Base of a prosthetic foot, reaching about 130 mm ahead of the ankle and 60 behind. Datum: ankle axis and mid-plane; x to the rear, y up.

- Two side plates lie against it at 27 mm from the mid-plane, each with M5 screws at x -19 and 22, y -39.5. Their bosses stand on its top at y -34.
- A rubber bumper, 16 x 25 x 10, has its base at x -22, y -30 and takes 2.8 kN; it must not slide.
- A 5 mm elastic loop passes under two 4 mm pins, 16 mm long, at x -57, y -26.5, and round the front of whatever holds them. It pulls 25 N.
- Underneath, a sole is bonded on flat. Over it lie two force sensors, 18 x 0.5 mm, at x -117 and 47, whose tails rise 14 mm from their centres.
- A cable clip takes an M4 at x 37, 14 mm to the near side.

The toe's edge carries 1,000 N. Two a year; keep it light.

The toe is a cantilever, so I start there. The plate is 54 mm wide and 11 mm thick, in 7075-T6, which leaves room for M5 threads in its edges. Ahead of the ankle, four triangular pockets, 7 mm deep between crossed ribs, save about 35 g. Just ahead of their rear edge, 63 mm from the toe, the section is weakest: the pocket is 32 mm wide there between its rounded corners and leaves a section modulus of 546 mm³, so 63 N m gives about 115 MPa, against a yield near 480.

The rest grows out of the same block. A raised seat, 6 mm high with a pocket 2 mm deep, keeps the bumper from sliding. A lug 34 mm wide has rounded corners for the elastic loop and a 3.98 mm hole, into which a pin is pressed from each end.

Underneath, recesses 0.5 mm deep sink the sensors flush, and 8 mm holes let their tails up. I mill the top and outline first, then the recesses; edge threads and the lug's hole follow in a jig.

The model, in CadQuery:

```python
"""Foot plate. x 0 is below the ankle axis; z runs up from the underside, which is the brief's y -45; y runs to the far (right) side."""

import math
import cadquery as cq

PITCH = {2: 0.4, 3: 0.5, 4: 0.7, 5: 0.8, 6: 1, 8: 1.25}
DOWEL_TIGHT = 3.98
PAD_SINK = 2
PAD_R = 3.5
PLATE_SCREWS_X = (-19, 22)
FOOT_TOE = -131
FOOT_HEEL = 62
FOOT_HALF = 27
FOOT_THICK = 11
FOOT_CORNER = 10
FOOT_PANEL, FOOT_PANEL_X, FOOT_RIB, FOOT_POCKET_DEEP = (54, 45), -92, 4, 7
BUMPER, BUMPER_X, BUMPER_STEP, BUMPER_RIM = (16, 25, 10), -22, 6, 3  # it sits in a raised seat on the foot plate
SWITCH_D, SWITCH_THICK, SWITCHES = 18, 0.5, [(-117, 0), (47, 90)]  # x, and the way its tail points
TAIL_REACH = 14
TAIL_HOLE = 8
BAND_LUG = (10, 34, 11.5)
BAND_LUG_R = 4
BAND_PIN_X = -57
BAND_PIN_HIGH = 7.5
HEEL_CLIP = (37, 14)  # x of the cable clip's screw, and its distance to the near side (-y here)


def panel_pockets(size, rib):
    """The four triangles between the rim of a panel and its crossed ribs."""
    w, h = size[0] / 2, size[1] / 2
    dx, dy = rib / 2 * math.hypot(w, h) / h, rib / 2 * math.hypot(w, h) / w
    return [[(s * dx, 0), (s * w, h - dy), (s * w, dy - h)] for s in (-1, 1)] + [[(0, s * dy), (w - dx, s * h), (dx - w, s * h)] for s in (-1, 1)]


def rounded_block(x, z, length, width, height, corner):
    """A block with rounded upright edges, standing on z."""
    return cq.Workplane("XY", origin=(x, 0, z)).rect(length, width).extrude(height).edges("|Z").fillet(corner)


def tapped(x, side, d, deep):
    """A tapped hole into the plate's edge; side is 1 for +y, -1 for -y."""
    core, end = d - PITCH[d], deep + 2 * PITCH[d]
    points = [(0, 0), (d, 0), (d, deep), (core, deep), (core, end), (0, end + 0.3 * core)]
    return (
        cq.Workplane("XY", origin=(x, side * FOOT_HALF, FOOT_THICK / 2))
        .polyline([(across / 2, -side * depth) for across, depth in points])
        .close()
        .revolve(360, (0, 0, 0), (0, 1, 0))
    )


foot = rounded_block((FOOT_TOE + FOOT_HEEL) / 2, 0, FOOT_HEEL - FOOT_TOE, 2 * FOOT_HALF, FOOT_THICK, FOOT_CORNER)

for triangle in panel_pockets(FOOT_PANEL, FOOT_RIB):
    foot = foot.cut(
        cq.Workplane("XY", origin=(FOOT_PANEL_X, 0, FOOT_THICK - FOOT_POCKET_DEEP))
        .polyline(triangle)
        .close()
        .extrude(FOOT_POCKET_DEEP)
        .edges("|Z")
        .fillet(3.5)
    )

# the bumper's seat
foot = foot.union(
    rounded_block(BUMPER_X, FOOT_THICK, BUMPER[0] + 2 * BUMPER_RIM, BUMPER[1] + 2 * BUMPER_RIM, BUMPER_STEP, PAD_R + BUMPER_RIM)
)
foot = foot.cut(
    rounded_block(BUMPER_X, FOOT_THICK + BUMPER_STEP - PAD_SINK, BUMPER[0] + 0.2, BUMPER[1] + 0.2, PAD_SINK, PAD_R)
)

switch = (
    cq.Workplane("XY")
    .circle(SWITCH_D / 2 + 0.5)
    .extrude(SWITCH_THICK)
    .union(
        cq.Workplane("XY", origin=(TAIL_REACH / 2, 0, 0))
        .slot2D(TAIL_REACH + 2 + TAIL_HOLE + 1, TAIL_HOLE + 1)
        .extrude(SWITCH_THICK)
    )
    .union(cq.Workplane("XY", origin=(TAIL_REACH, 0, 0)).circle(TAIL_HOLE / 2).extrude(FOOT_THICK))
)
for x, turn in SWITCHES:
    foot = foot.cut(switch.rotate((0, 0, 0), (0, 0, 1), turn).translate((x, 0, 0)))

# the toe band's lug
foot = foot.union(rounded_block(BAND_PIN_X, FOOT_THICK, BAND_LUG[0], BAND_LUG[1], BAND_LUG[2], BAND_LUG_R))
foot = foot.cut(
    cq.Workplane("XZ", origin=(BAND_PIN_X, BAND_LUG[1] / 2, FOOT_THICK + BAND_PIN_HIGH))
    .circle(DOWEL_TIGHT / 2)
    .extrude(BAND_LUG[1])
)

foot = foot.cut(cq.Workplane("XY", origin=(HEEL_CLIP[0], -HEEL_CLIP[1], 0)).circle(4 / 2).extrude(FOOT_THICK))

for x in PLATE_SCREWS_X:
    for side in (1, -1):
        foot = foot.cut(tapped(x, side, 5, 12.5))

result = foot
```
